In a robot's wrist, short shafts take the drive from a mitre gear to a belt pulley or a reducer. One design should serve all four places.

- Datum: the housing's mounting face, z outward.
- Two 6004 bearings (20 × 42 × 12) sit at z = −88 to −76 and −4 to 8.
- Inner end: a mitre gear with a 20 mm bore, its hub ending at z = −90. The shaft may reach in to −120.
- Outer end: a pulley with a 20 mm bore from z = 20 to 44, held by a washer and an M5 screw. In one place a reducer's 20 mm bore takes its place, with its floor at z = 47.
- Spacer rings fill the gaps between the bearings' inner rings and the hubs: 2 mm at the gear, 12 mm at the pulley, 8 mm at the reducer.
- Both hubs take 6 × 4 × 16 keys, sunk 2 mm.
- Peak torque 27 N m, about 1,940 rpm, belt pull 900 N at z = 33, tooth force on the mitre gear up to 1,260 N at z = −123.5.
- 200 a year.

Both bearings and both hubs have 20 mm bores, so the shaft has two 20 mm ends and a thicker middle. The middle is 25 mm, left as the bright bar, and runs from z = −76 to −4. Its two shoulders set the bearings' inner rings, so only the journals are turned and ground.

The material is 42CrMo4. Torsion is low: 27 N m on a 20 mm section gives 17 MPa. The belt bends the shaft with 900 N × 31 mm = 28 N m at the outer bearing, 36 MPa. The mitre gear bends it more: 1,260 N × 41.5 mm = 52 N m at the inner bearing, 67 MPa. The keyseats are loaded harder: 2.7 kN on 2 × 10 mm of flank is 135 MPa.

The outer end stops at z = 43.5, half a millimetre inside the pulley, so that the washer clamps the pulley and not the shaft. It also stays 3.5 mm off the reducer's floor. The inner end reaches 28 mm into the gear. Both ends are chamfered by 0.8 mm to lead the hubs on.

CAD program (build123d, mm):

```python
"""Cross shaft."""

import math
from collections import namedtuple
from build123d import *

LEAD = 0.8
KEY_PRESS = 0.02
PITCH = {3: 0.5, 4: 0.7, 5: 0.8, 6: 1, 8: 1.25, 10: 1.5, 12: 1.75, 16: 2, 20: 2.5}
TAP_DRILL = {3: 2.5, 4: 3.3, 5: 4.2, 6: 5, 8: 6.8, 10: 8.5, 12: 10.2, 16: 14, 20: 17.5}
Key = namedtuple("Key", "w h length sunk")
SMALL_KEY = Key(6, 4, 16, 2)
PULLEY_W = 24
Bearing = namedtuple("Bearing", "bore outer width")
B6004 = Bearing(20, 42, 12)
CARTRIDGE = (100, 88)
CARTRIDGE_FLANGE = (130, 8)
PULLEY_Z = 20
CROSS_SHAFT = (-118, 43.5)


def facing(way, x=0, y=0, z=0):
    """A work plane at a point, looking along "+X", "-Y" and so on."""
    normal = [(way[1] == axis) * (1 if way[0] == "+" else -1) for axis in "XYZ"]
    return Plane((x, y, z), x_dir=(0, 1, 0) if way[1] == "X" else (1, 0, 0), z_dir=normal)


def turned(profile, plane=Plane.XY):
    """A profile of (radius, height) revolved about the plane's normal. A list of three points in it is an arc, a longer one a spline."""
    with BuildPart() as part:
        with BuildSketch(Plane.XZ):
            with BuildLine():
                runs = [p if isinstance(p, list) else [p] for p in profile]
                for run, following in zip(runs, runs[1:] + runs[:1]):
                    if len(run) == 3:
                        ThreePointArc(*run)
                    elif len(run) > 3:
                        Spline(*run)
                    if math.dist(run[-1], following[0]) > 1e-6:
                        Line(run[-1], following[0])
            make_face()
        revolve(axis=Axis.Z)
    return part.part.moved(plane.location)


def slab(sketch, z0, z1, plane=Plane.XY):
    with BuildPart() as part:
        with BuildSketch(plane.offset(z0)):
            add(sketch)
        extrude(amount=z1 - z0, dir=plane.z_dir)
    return part.part


def cut(*shapes):
    for shape in shapes:
        add(shape, mode=Mode.SUBTRACT)


Drilled = namedtuple("Drilled", "at along d depth tap tap_depth ream sink pitch", defaults=(0, 0, 0, 0, 0))


def plain(plane, points, d, depth, **more):
    return [Drilled(plane.from_local_coords(p), -plane.z_dir, d, depth, **more) for p in points]


def tapped(plane, points, m, depth, through=False):
    return plain(plane, points, TAP_DRILL[m], depth + 3 * PITCH[m], tap=m, tap_depth=depth + 2 * PITCH[m] * through)


def drill(holes):
    """Cuts drilled holes with their points, threads at the major diameter, and countersinks."""
    tools = []
    for h in holes:
        r, wide = (h.ream or h.d) / 2, (h.tap or h.ream or h.d) / 2
        mouth = [(h.sink / 2, -0.01), (h.sink / 2, 0), (wide, h.sink / 2 - wide)] if h.sink else [(wide, -0.01)]
        thread = [(wide, h.tap_depth), (r, h.tap_depth)] if h.tap else []
        tools.append(turned([(0, -0.01), *mouth, *thread, (r, h.depth), *[(h.d / 2, h.depth)] * bool(h.ream), (0, h.depth + 0.3 * h.d)], Plane(h.at, z_dir=h.along)))
    add(tools, mode=Mode.SUBTRACT)


def keyseat(d, key, z):
    with BuildSketch() as outline:
        SlotOverall(key.length, key.w - KEY_PRESS, rotation=90)
    return slab(outline.sketch, d / 2 - key.sunk, d / 2 + 5, facing("+X", z=z))


def broken(profile, *at, by=LEAD):
    """Chamfers the listed corners of a profile."""
    out = []
    for k, p in enumerate(profile):
        if k in at:
            out += [tuple(a + (b - a) * by / math.dist(p, q) for a, b in zip(p, q)) for q in (profile[k - 1], profile[(k + 1) % len(profile)])]
        else:
            out.append(p)
    return out


def lathe_shape(outside, bore=(), edges=(), bore_edges=()):
    """Steps of (diameter, from, to) as two chamfered profiles; edges count the corners from the lower end."""
    z0, z1 = outside[0][1], outside[-1][2]
    outer = broken([(0, z0), *((d / 2, z) for d, *zs in outside for z in zs), (0, z1)], *(k + 1 for k in edges))[1:-1]
    if not bore:
        return outer, []
    return outer, broken([(1000, z0), *((d / 2, z) for d, *zs in bore for z in zs), (1000, z1)], *(k + 1 for k in bore_edges))[1:-1]


def lathe_solid(shape):
    outer, bore = shape
    return turned(outer + (bore[::-1] or [(0, outer[-1][1]), (0, outer[0][1])]))


CARTRIDGE_TOP, CARTRIDGE_END = CARTRIDGE_FLANGE[1], -CARTRIDGE[1]
BEARING_GAP = (CARTRIDGE_END + B6004.width, CARTRIDGE_TOP - B6004.width)
CROSS_KEYS, CROSS_JOURNALS = (CROSS_SHAFT[0] + 14, PULLEY_Z + PULLEY_W / 2), ((CROSS_SHAFT[0], BEARING_GAP[0]), (BEARING_GAP[1], CROSS_SHAFT[1]))
CROSS_SHAPE = lathe_shape([(B6004.bore, *CROSS_JOURNALS[0]), (25, *BEARING_GAP), (B6004.bore, *CROSS_JOURNALS[1])], edges=(0, 5))


def pulley_thread(z=CROSS_SHAFT[1]):
    return tapped(facing("+Z", z=z), [(0, 0)], 5, 13)


with BuildPart() as part:
    add(lathe_solid(CROSS_SHAPE))
    cut(*(keyseat(B6004.bore, SMALL_KEY, z) for z in CROSS_KEYS))
    drill(pulley_thread())

result = part.part
```
